This part closes the top of a delivery robot's chassis and steadies its two pillars. Measure from the floor midway between the drive wheels, y rearward.

It lies on four posts whose tops are at z = 258, at (±108, −100) and (±216, 128), with M6 threads. The pillars' inner faces stand at x = ±236; allow 0.5 to 1.5 mm for shims. Their M6 bolts point inward at z = 237, y = −77 and −49, and a push at the head puts about 850 N fore and aft into each pair. Two suspension struts push up with as much as 200 N each at (±146, −35), through M5 screws 20 mm apart. Side covers snap into 6.2 mm holes at z = 237, y = −150, 40 and 155. M4 screws hold the deck from above, on eight standoffs screwed into this part at x = ±160, y = −150, −95, 30 and 145. A deck of cameras and lights hangs below on four M4 standoffs, at (±208, −166) and (±112, −136). A tab for each side cover lies on top, held by M4 screws at (±220, −171) and (±220, −159).

A battery box, 165 × 193 mm, must lift out behind a beam whose rear edge is at y = −28. We build 2,000 a year.

The posts need a level face and the pillars an upright one, so a single sheet with both sides folded down gives both. It is 4 mm S235, laser-cut, bent and zinc plated. At that thickness an M4 deck thread gets one diameter.

The flanges' outer faces are 470 mm apart, which leaves 1 mm for a shim at each pillar. They reach down to z = 224, 13 mm below the bolts. Pressed-in M6 nuts take the bolts, so nobody has to hold a nut inside the chassis. The 850 N runs along the flange, in the sheet's own plane, where it is stiff.

The hatch is 184 × 288 mm and ends at y = 170. Slid back to clear the beam, the box reaches y = 165. A strip 143 mm wide stays at each side to carry strut and posts.

Of the three stud holes in a flange, the middle one is round and locates the cover. The outer two are slots, 8.2 mm long, for moulding tolerance.

The model, in CadQuery:

```python
"""Upper plate."""

import math
import cadquery as cq

SIDES = (1, -1)
CLINCH = {3: (4.2, 6.3, 1.5), 4: (5.4, 7.9, 2), 5: (6.4, 8.7, 2), 6: (8.7, 11, 4)}  # self-clinching nuts: hole, body, height
DECK_SCREWS = [(s * 160, y) for s in SIDES for y in (-150, -95, 30, 145)]
UPPER_STUDS = [(-150, 237), (40, 237), (155, 237)]
UPPER_SCREW = (-165, 272)
STUD_HOLE = 6.2
STUD_SLOT = 8.2
UPRIGHT_X = 236
UPRIGHT_LEAN, UPRIGHT_Y, UPRIGHT_FOOT = 8, -81, 112
SHIM_T = 1
FRAME_X = UPRIGHT_X - SHIM_T
UPPER_UNDER, FRAME_T = 258, 4
UPPER = UPPER_UNDER + FRAME_T
POSTS = [(s * x, y) for s in SIDES for x, y in ((108, -100), (216, 128))]
UPRIGHT_BOLTS, UPRIGHT_BOLT_Y = (138, 237), 14  # heights; to each side of the upright's middle
SENSOR_STANDOFFS = [(s * x, y) for s in SIDES for x, y in ((208, -166), (112, -136))]
TAB_SCREW_X, TAB_SCREW_Y = 220, 6
ARM_X = 146
UPPER_EYE = (-35, 232)
FORK_SCREW_Y = 10


def upright_y(z):
    """The middle of an upright at a height."""
    return UPRIGHT_Y + (z - UPRIGHT_FOOT) * math.tan(math.radians(UPRIGHT_LEAN))


def pattern(dx, dy, x=0, y=0):
    return [(x + s * dx / 2, y + k * dy / 2) for s in SIDES for k in SIDES]


DAMPER_SCREWS = pattern(2 * ARM_X, 2 * FORK_SCREW_Y, 0, UPPER_EYE[0])
UPPER_TAB_SCREWS = pattern(2 * TAB_SCREW_X, 2 * TAB_SCREW_Y, 0, UPPER_SCREW[0])
CLINCHED = [(upright_y(UPRIGHT_BOLTS[1]) + k * UPRIGHT_BOLT_Y, UPRIGHT_BOLTS[1]) for k in SIDES]

# bent sheet, inside radius one thickness
inside = (
    cq.Workplane("XY", origin=(0, 8, 224))
    .box(2 * (FRAME_X - FRAME_T), 372, UPPER_UNDER - 224, centered=(True, True, False))
    .edges("|Y").edges(">Z").fillet(FRAME_T)
)
plate = (
    cq.Workplane("XY", origin=(0, 8, 224))
    .box(2 * FRAME_X, 372, UPPER - 224, centered=(True, True, False))
    .edges("|Y").edges(">Z").fillet(2 * FRAME_T)
    .cut(inside)
)

# box and battery lift out here, behind the lowest cross beam
opening = (
    cq.Workplane("XY", origin=(0, 26, UPPER_UNDER))
    .rect(184, 288).extrude(FRAME_T)
    .edges("|Z").fillet(12)
)
plate = plate.cut(opening)

plate = (
    plate.faces(">Z").workplane(origin=(0, 0, 0))
    .pushPoints(POSTS).hole(7)
    .faces(">Z").workplane(origin=(0, 0, 0))
    .pushPoints(DAMPER_SCREWS).hole(6)
    .faces(">Z").workplane(origin=(0, 0, 0))
    .pushPoints(DECK_SCREWS + SENSOR_STANDOFFS + UPPER_TAB_SCREWS).hole(4)
)

# holes through both sides: snap studs and self-clinching nuts
plate = (
    plate.faces(">X").workplane(origin=(0, 0, 0))
    .pushPoints(UPPER_STUDS[::2]).slot2D(STUD_SLOT, STUD_HOLE).cutBlind(-500)
    .faces(">X").workplane(origin=(0, 0, 0))
    .pushPoints(UPPER_STUDS[1:2]).hole(STUD_HOLE)
    .faces(">X").workplane(origin=(0, 0, 0))
    .pushPoints(CLINCHED).hole(CLINCH[6][0])
)

result = plate
```
